On each finger of an air-driven training glove, a soft bellows pushes against its own root end. Your part anchors that end.

The root end is a round land, 12.5 mm across, with a groove in it: 9.5 mm across at the floor, 2.4 mm wide there and 3 mm at the mouth. Datum is the bellows' axis at the middle of the groove. The first fold starts 4 mm towards the fingertip. On the other side the land ends after 3.2 mm, and an air neck with a 6.5 mm tube leaves along the axis.

A base sewn to the glove lies below. Its deck top is 10.1 mm under the axis and the deck is 2 mm thick, with 1.9 mm of free height beneath. Two slots, 7.9 mm long along the axis, reach from 4.7 to 6.8 mm either side of centre.

The end thrust is 19 N at worst, and suction pulls the other way with 11 N, at every stroke. It is fitted by a push. 300,000 a year.

Thrust along the axis settles this part. A plain ring would let the smooth land slide through, so a rib 2.3 mm wide lies in the 2.4 mm groove. Its upper half alone bears on about 26 mm²: 19 N / 26 = 0.7 MPa.

The thrust acts 10.1 mm above the deck and tips the collar: 19 x 10.1 = 192 N mm. Over a foot 7.5 mm long that puts about 38 N on the two barbs, which bear on 8 mm² together. That is some 5 MPa on average, which acetal carries easily.

The collar is injection moulded, parted across its middle. Its top is a 15 mm round, and its sides widen to 17.2 mm at the shoulders that rest on the deck. The mouth of ring and rib is 0.8 mm a side narrower than the land and the groove's floor, so both snap on. The legs are 1.3 mm thick with 0.6 mm barbs, 0.2 mm clear below the deck.

CAD program (CadQuery, mm):

```python
"""Root collar."""

import math
import cadquery as cq

DRAFT = 1
LAND_D = 12.5
GROOVE_D = 9.5
GROOVE_W = 2.4
CLIP_W = 7.5
AXIS_HEIGHT = 14
CLIP_SPAN = 17.2
COLLAR_D = 15
NIP, LEG_T, CATCH, CATCH_ROOM = 0.8, 1.3, 0.6, 0.2  # what a clip's throat closes on each side of the bellows; its legs, their barbs, and how far these pass the deck of the base
CLIP_BASE = (16, 12, 3.9)
DECK_T = 2


def horseshoe(top, crown):
    """It snaps over a land of the bellows, and its barbed legs snap into the clip base. top: its height; crown: corners of its side, from above."""
    deck, foot, inner = CLIP_BASE[2] - AXIS_HEIGHT, 0.2 - AXIS_HEIGHT, LAND_D / 2 - NIP
    outer, catch = inner + LEG_T, deck - DECK_T - CATCH_ROOM
    throat_z = -math.sqrt((LAND_D / 2) ** 2 - inner**2)  # where the legs meet the bore
    half = [*crown, (CLIP_SPAN / 2, deck), (outer, deck), (outer, catch), (outer + CATCH, catch), (outer + CATCH, catch - 0.3), (outer - 0.3, foot), (inner + 0.3, foot), (inner, foot + 1), (inner, throat_z)]
    other = [(-x, z) for x, z in reversed(half)]
    return (
        cq.Workplane("XZ")
        .moveTo(*half[0])
        .polyline(half[1:], includeCurrent=True)
        .threePointArc((0, LAND_D / 2), other[0])
        .polyline(other[1:], includeCurrent=True)
        .threePointArc((0, top), half[0])
        .close()
        .val()
    )


def drafted(outline, depth):
    """The outline, extruded to both sides, with sharp corners all the way."""
    end = outline.offset2D(-depth * math.tan(math.radians(DRAFT)), "intersection")[0]
    side = cq.Solid.makeLoft([outline, end.translate(cq.Vector(0, -depth, 0))])
    return cq.Workplane(obj=side).mirror("XZ", union=True)


def anchor_rib():
    """It lies in the groove of an end land, and takes the bellows' push and pull."""
    throat = GROOVE_D / 2 - NIP
    opening = (
        cq.Workplane("XZ")
        .polyline([(-throat, 0), (-throat, -2.6), (-LAND_D / 2, -3.6), (0, -LAND_D), (LAND_D / 2, -3.6), (throat, -2.6), (throat, 0)])
        .close()
        .extrude(GROOVE_W, both=True)
    )
    return (
        cq.Workplane("XZ")
        .circle(LAND_D / 2 + 0.4)
        .circle(GROOVE_D / 2)
        .extrude(GROOVE_W / 2 - 0.05, both=True)
        .cut(opening)
    )


def make_root_collar():
    outline = horseshoe(COLLAR_D / 2, ((7.3, 1.7), (CLIP_SPAN / 2, -7)))
    return drafted(outline, CLIP_W / 2).union(anchor_rib())


result = make_root_collar()
```
